On the nose of a small aircraft this part holds a 120 g action camera, 59 mm wide, 41 high and 21 deep, looking up 5 to 15°; the camera slides in from the left without tools and must stay put at 40 m/s². It sits on a flat plate 32 mm wide with M3 screw points at x = 27.5 and 64, y = ±12.5 mm from the craft's centre, driven from straight above with a 4 mm driver. Measured from the camera's lower rear edge on the craft's centreline, the lens block lies left of centre and more than 15 mm up, the 15 × 16 mm status screen is centred 13.2 mm right and 24.2 up, and the shutter button on top lies over 9 mm to the right and 3 to 15 mm ahead; the warm camera needs air, and 200 are wanted a year.

Holding without tools calls for a spring, so the holder is a sleeve open at both sides whose 1.4 mm back wall flexes. A ramped rib 1.4 mm high takes up the camera's 0.4 mm of play and bends the wall back by 1 mm. As a flat strip the wall gives 192 × 1,650 × 7.3 / 41.4³ = 33 N, at 16 MPa. With a friction of 0.25 on two faces that holds 16 N against 0.12 × 40 = 4.8 N.

PA12 stands the camera's warmth. Powder printing on its side lets the spring bend along the layers.

The sleeve leans 10° on a wedge. Its back then clears a 4 mm driver on the rear screws by 0.3 mm; 11° would block it. Flutes in the chin let the front screw heads pass.

The front wall is open at the left for the lens, inside a hood. The post beside that opening stops the camera as it slides in. A bezel surrounds the screen, and the roof is notched for the button. The left mouth has a lead-in.

The model, in build123d:

```python
"""Camera holder. The origin lies on the top plate's upper face, at the frame's centre."""

from math import cos, radians, sin, tan
from build123d import *

POST_Y = 12.5
POST_INNER_X = 27.5
POST_OUTER_X = 64
CORNER_R = 3.5
BODY_W = 2 * (POST_Y + CORNER_R)
M3_CLEAR = 3.2
NOSE_HOLLOW = 5.5
TRUSS_X = (POST_INNER_X + POST_OUTER_X) / 2
TILT = 10  # lean, seat and hood leave a straight way down to all four screws for a driver of 4 mm
CAMERA_H = 41  # GoPro HERO3 and HERO4 body, 59 x 41 x 21
CAMERA_T = 21
CAMERA_PLAY = 0.4
ROOM_H = CAMERA_H + CAMERA_PLAY
ROOM_T = CAMERA_T + CAMERA_PLAY
BACK_WALL = 1.4
GRIP_PRELOAD = 1
RIB_H = CAMERA_PLAY + GRIP_PRELOAD
RIB_W = 12
RIB_L = 28
RIB_RAMP = 6
MOUTH_LEAD_IN = 0.6
MOUTH_LEAD_L = 1.5
HOLDER_WALL = 2
HOLDER_OUTER_R = 2
HOLDER_INNER_R = 1
FOOT_T = 2.2
FOOT_EDGE_R = 0.6
FOOT_BLEND_R = 1.5
SEAT_X = 38.4
SEAT_Z = 4.3
WEDGE_X = 54.5
HEAD_WAY_D = 6.2  # flutes in the chin let the front screws' heads pass
SHUTTER_FROM = 2.5
SHUTTER_TO = 16
SHUTTER_DEEP = 7.5
SHUTTER_R = 2
SCREEN_Y = -13.2
SCREEN_Z = 24.2
SCREEN_W = 15.4
SCREEN_H = 17
SCREEN_R = 0.8
BEZEL_W = 3.6
BEZEL_T = 3.7
BEZEL_R = 4
BEZEL_EDGE_R = 1.4
LENS_Y = 0
LENS_Z = 14.2
LENS_R = 3.5
HOOD_OUT = 2.6
HOOD_SIDE_RIM = 3
HOOD_UNDER_RIM = 2.2
HOOD_SIDE_RUN = 7
HOOD_UNDER_RUN = 4
HOOD_EDGE_R = 3
HOOD_TIP_R = 0.8
BUTTON_H = 1.65
HOLDER_SCREW_L = 10


def four(x, y):
    """A point and its mirror images in both centre lines."""
    return [(x, y), (-x, y), (-x, -y), (x, -y)]


POSTS = four(POST_OUTER_X, POST_Y) + four(POST_INNER_X, POST_Y)
FRONT_POSTS = [(x, y) for x, y in POSTS if x > 0]


def deck_outline(rear):
    """The body's outline from x = rear forward, with the hollow nose."""
    behind = NOSE_HOLLOW - CORNER_R
    hollow_r = (POST_Y**2 + behind**2 - CORNER_R**2) / (2 * NOSE_HOLLOW)
    post = Vector(POST_OUTER_X, POST_Y)
    blend = post + (Vector(POST_OUTER_X - behind + hollow_r, 0) - post).normalized() * CORNER_R
    with BuildSketch() as shape:
        with BuildLine():
            Polyline((rear, 0), (rear, BODY_W / 2), (POST_OUTER_X, BODY_W / 2))
            RadiusArc((POST_OUTER_X, BODY_W / 2), blend, CORNER_R)
            RadiusArc(blend, (POST_OUTER_X - behind, 0), -hollow_r)
            mirror(about=Plane.XZ)
        make_face()
    return shape.sketch


def rib_section():
    """A shallow arc that rises along +X."""
    with BuildSketch() as shape:
        with BuildLine():
            arc = ThreePointArc((0, -RIB_W / 2), (RIB_H, 0), (0, RIB_W / 2))
            Line(arc @ 1, arc @ 0)
        make_face()
    return shape.sketch


forward, up = Vector(cos(radians(TILT)), 0, sin(radians(TILT))), Vector(-sin(radians(TILT)), 0, cos(radians(TILT)))
seat = Vector(SEAT_X, 0, SEAT_Z)  # the camera's lower rear edge
front, roof = ROOM_T + HOLDER_WALL, ROOM_H + HOLDER_WALL

def side_point(ahead, above):
    point = seat + forward * ahead + up * above
    return point.X, point.Z

def face_plane(ahead):
    return Plane(seat + forward * ahead, x_dir=(0, 1, 0), z_dir=forward)

def room_plane(y):
    return Plane(seat + forward * ROOM_T / 2 + up * ROOM_H / 2 + Vector(0, y, 0), x_dir=forward, z_dir=(0, -1, 0))

heel = side_point(-BACK_WALL, 0)
heel = (heel[0] + (heel[1] - FOOT_T) * tan(radians(TILT)), FOOT_T)
chin = side_point(front, -HOLDER_WALL)
throat = (WEDGE_X, chin[1] - (chin[0] - WEDGE_X) * tan(radians(TILT)))
crown = [side_point(front, roof), side_point(-BACK_WALL, roof)]
toe = (WEDGE_X, FOOT_T)
foot, swell = deck_outline(TRUSS_X), rib_section()
with BuildPart() as holder:
    # Foot: both ends hollow, like the top plate's nose
    with BuildSketch():
        add(foot)
        mirror(about=Plane.YZ.offset(TRUSS_X))
    extrude(amount=FOOT_T)
    fillet(holder.edges().group_by(Axis.Z)[-1], FOOT_EDGE_R)
    # Wedge and sleeve, seen from the side
    with BuildPart(mode=Mode.PRIVATE) as sleeve:
        with BuildSketch(Plane.XZ) as profile:
            rear, nose = heel[0] - 2 * FOOT_BLEND_R, WEDGE_X + 2 * FOOT_BLEND_R
            Polygon((rear, 0), (nose, 0), (nose, FOOT_T), toe, throat, chin, *crown, heel, (rear, FOOT_T), align=None)
            for points, radius in (([heel, toe, throat], FOOT_BLEND_R), ([chin, *crown], HOLDER_OUTER_R)):
                fillet([profile.vertices().sort_by_distance((*p, 0))[0] for p in points], radius)
        extrude(amount=BODY_W / 2, both=True)
        # The foot's rounded edge runs on round the right side
        fillet([edge for edge in sleeve.faces().sort_by(Axis.Y)[0].edges() if edge.center().Z > FOOT_T - 0.1], FOOT_EDGE_R)
    add(sleeve.part)
    # Lens hood: it slopes out of the front wall, and runs out at the roof and the left side
    with BuildPart(mode=Mode.PRIVATE) as hood:
        for ahead, side_run, under_run in ((front - HOLDER_OUTER_R, HOOD_SIDE_RUN, HOOD_UNDER_RUN), (front + HOOD_OUT, 0, 0)):
            with BuildSketch(face_plane(ahead)) as section:
                right, low = LENS_Y - HOOD_SIDE_RIM - side_run, LENS_Z - HOOD_UNDER_RIM - under_run
                Polygon((right, low), (BODY_W / 2, low), (BODY_W / 2, roof), (right, roof), align=None)
                fillet(section.vertices().sort_by_distance((right, low, 0))[0], LENS_R + HOOD_UNDER_RIM + under_run)
        loft(ruled=True)
        rim = hood.faces().sort_by(Axis(seat, forward))[-1].edges()
        fillet(rim.sort_by(Axis(seat, up))[:-1].sort_by(Axis.Y)[:-1], HOOD_EDGE_R)
        fillet(hood.edges().sort_by_distance(seat + forward * (front + HOOD_OUT) + up * roof + Vector(0, BODY_W / 4, 0))[0], HOOD_TIP_R)
    add(hood.part)
    # Bezel round the status screen, standing out to the right
    with BuildPart(mode=Mode.PRIVATE) as bezel:
        with BuildSketch(face_plane(ROOM_T)), Locations((SCREEN_Y, SCREEN_Z)):
            RectangleRounded(SCREEN_W + 2 * BEZEL_W, SCREEN_H + 2 * BEZEL_W, BEZEL_R)
        extrude(amount=BEZEL_T)
        fillet(bezel.faces().sort_by(Axis(seat, forward))[-1].edges(), BEZEL_EDGE_R)
    add(bezel.part)
    # Room for the camera, open at both sides, with a lead-in round its left mouth
    with BuildSketch(room_plane(0)):
        RectangleRounded(ROOM_T, ROOM_H, HOLDER_INNER_R)
    extrude(amount=BODY_W / 2, both=True, mode=Mode.SUBTRACT)
    for depth, wider in ((MOUTH_LEAD_L, 0), (0, MOUTH_LEAD_IN)):
        with BuildSketch(room_plane(BODY_W / 2 - depth)):
            RectangleRounded(ROOM_T + 2 * wider, ROOM_H + 2 * wider, HOLDER_INNER_R + wider)
    loft(ruled=True, mode=Mode.SUBTRACT)
    # Rib across the back wall, with a ramp at each end that the camera runs up
    with BuildPart(mode=Mode.PRIVATE) as rib:
        with BuildSketch(room_plane(0)), Locations((-ROOM_T / 2, 0)):
            add(swell)
        extrude(amount=RIB_L / 2, both=True)
        for side in (1, -1):
            ramp = Plane(seat + Vector(0, side * RIB_L / 2, 0), z_dir=forward * RIB_RAMP + Vector(0, side * RIB_H, 0))
            split(bisect_by=ramp, keep=Keep.BOTTOM)
    add(rib.part)
    # Openings for screen and lens
    with BuildSketch(face_plane(ROOM_T - HOLDER_INNER_R)):
        with Locations((SCREEN_Y, SCREEN_Z)):
            RectangleRounded(SCREEN_W, SCREEN_H, SCREEN_R)
        with Locations((LENS_Y, LENS_Z)):
            RectangleRounded(BODY_W, ROOM_H - LENS_Z, LENS_R, align=Align.MIN)
    extrude(amount=ROOM_T, mode=Mode.SUBTRACT)
    # Notch for the shutter button
    with BuildSketch(Plane(seat + up * (ROOM_H - HOLDER_INNER_R), x_dir=forward, z_dir=up)), Locations(((SHUTTER_FROM + SHUTTER_TO) / 2, -BODY_W / 2)):
        RectangleRounded(SHUTTER_TO - SHUTTER_FROM, 2 * SHUTTER_DEEP, SHUTTER_R)
    extrude(amount=2 * HOLDER_WALL, mode=Mode.SUBTRACT)
    with BuildSketch(), Locations(*FRONT_POSTS):
        Circle(M3_CLEAR / 2)
    extrude(amount=FOOT_T, mode=Mode.SUBTRACT)
    with BuildSketch(Plane.XY.offset(FOOT_T)), Locations((POST_OUTER_X, POST_Y), (POST_OUTER_X, -POST_Y)):
        Circle(HEAD_WAY_D / 2)
    extrude(amount=HOLDER_SCREW_L + BUTTON_H, mode=Mode.SUBTRACT)

result = holder.part
```
